- Carries a gripper's cross beam ahead of a robot's tool flange, so that a pail can stand in front of the beam.
- Datum: the flange axis; forward is -y.
- Above: a round adapter, 117 mm across, with six M8 screws on a 100 mm circle, the first at 30°. An 8 mm dowel sits at x = 25, y = -43.3 mm.
- Below: a beam 60 mm wide, centred at y = -107 mm, with M8 threads at x = ±35, y = -87 and -127 mm.
- Load: a 10 kg pail at y = -376 mm and 7 kg of gripper at about y = -150 mm, doubled for braking.
- Weight here loads the robot's shoulder drive.
- 300 a year.

The beam's screws weaken the plate most, at y = -87 mm. The static moment there is 98 x 0.289 + 69 x 0.063 = 33 N m. With 15 mm thickness, 106 mm width and two 15 mm counterbores taken off, that gives about 12 MPa, or 23 MPa in braking. Aluminium 6061-T6 has ample strength for that and saves weight.

The plate is 100 mm wide at the beam and widens toward the flange. Its rear end is rounded to 58 mm radius, nearly flush with the adapter, and its front edge is flush with the beam.

I mill it because the holes differ in kind: six of 9 mm for the tool screws, four counterbored 8.5 mm deep to sink their heads, and a reamed blind hole, 7 mm deep, for the dowel. The dowel fixes only one point: until the tool screws are tight, the plate can turn about it by their play, 0.5 mm at 97 mm, or 0.3° each way. That is 1.7 mm at the pail, so the beam is set square to the robot before they are tightened, and their clamping then holds the angle.

The part in FreeCAD (millimetres):

```python
"""Neck plate."""

import math
import FreeCAD as App
import Part
from FreeCAD import Vector

CLEAR = {3: 3.4, 4: 4.5, 5: 5.5, 6: 6.6, 8: 9, 10: 11, 16: 18}


def polar(radius, angle):
    return radius * math.cos(math.radians(angle)), radius * math.sin(math.radians(angle))


def ring(circle, count, start=0.0):
    return [polar(circle / 2, start + 360 * k / count) for k in range(count)]


def grid(du, dv, u=0.0, v=0.0):
    return [(u - du / 2, v - dv / 2), (u + du / 2, v - dv / 2), (u + du / 2, v + dv / 2), (u - du / 2, v + dv / 2)]


DRILL_POINT = 140
FLANGE_D = 117
ISO_CIRCLE = 100
ISO_TAPS = ring(ISO_CIRCLE, 6, 30)
ISO_DOWEL = polar(ISO_CIRCLE / 2, 60)
BAR_T = 15
BAR_W = 60
BEAM_OUT = 107
NECK_W = 100
NECK_FLARE = 12
NECK_R = 58
NECK_SPOTS = [(u, v - BEAM_OUT) for u, v in grid(70, 40)]


def outline():
    """The flared neck, with its two far corners rounded."""
    low, high = -BEAM_OUT - BAR_W / 2, FLANGE_D / 2
    lean = math.atan2(NECK_FLARE, high - low)
    corner = math.pi / 2 - lean
    cx = NECK_W / 2 + NECK_FLARE - NECK_R / math.tan(corner / 2)
    cy = high - NECK_R
    right = [Vector(cx + NECK_R * math.cos(a), cy + NECK_R * math.sin(a), 0)
             for a in (-lean, corner / 2, math.pi / 2)]
    left = [Vector(-p.x, p.y, 0) for p in reversed(right)]
    start, end = Vector(NECK_W / 2, low, 0), Vector(-NECK_W / 2, low, 0)
    curves = [
        Part.LineSegment(start, right[0]),
        Part.Arc(*right),
        Part.LineSegment(right[2], left[0]),
        Part.Arc(*left),
        Part.LineSegment(left[2], end),
        Part.LineSegment(end, start),
    ]
    return Part.Wire([c.toShape() for c in curves])


def drill(spots, d, depth):
    """Flat-bottomed cutters, sunk from the top face."""
    return [Part.makeCylinder(d / 2, depth + 0.5, Vector(u, v, BAR_T - depth)) for u, v in spots]


def ream(u, v, d, depth):
    """A cutter for a pin seat, with its pilot hole and drill point."""
    r, core, deep = d / 2, d / 2 - 0.1, depth + 1
    tip = deep + core / math.tan(math.radians(DRILL_POINT / 2))
    profile = [(0, 0.5), (r, 0.5), (r, -depth), (core, -depth), (core, -deep), (0, -tip), (0, 0.5)]
    section = Part.Face(Part.makePolygon([Vector(x, 0, z) for x, z in profile]))
    cutter = section.revolve(Vector(0, 0, 0), Vector(0, 0, 1), 360)
    return cutter.translated(Vector(u, v, BAR_T))


plate = Part.Face(outline()).extrude(Vector(0, 0, BAR_T))
plate = plate.cut(drill(ISO_TAPS + NECK_SPOTS, CLEAR[8], BAR_T + 0.5))
plate = plate.cut(ream(ISO_DOWEL[0], -ISO_DOWEL[1], 8, 7))
plate = plate.cut(drill(NECK_SPOTS, 15, 8.5))

result = plate.removeSplitter()
Part.show(result)
```
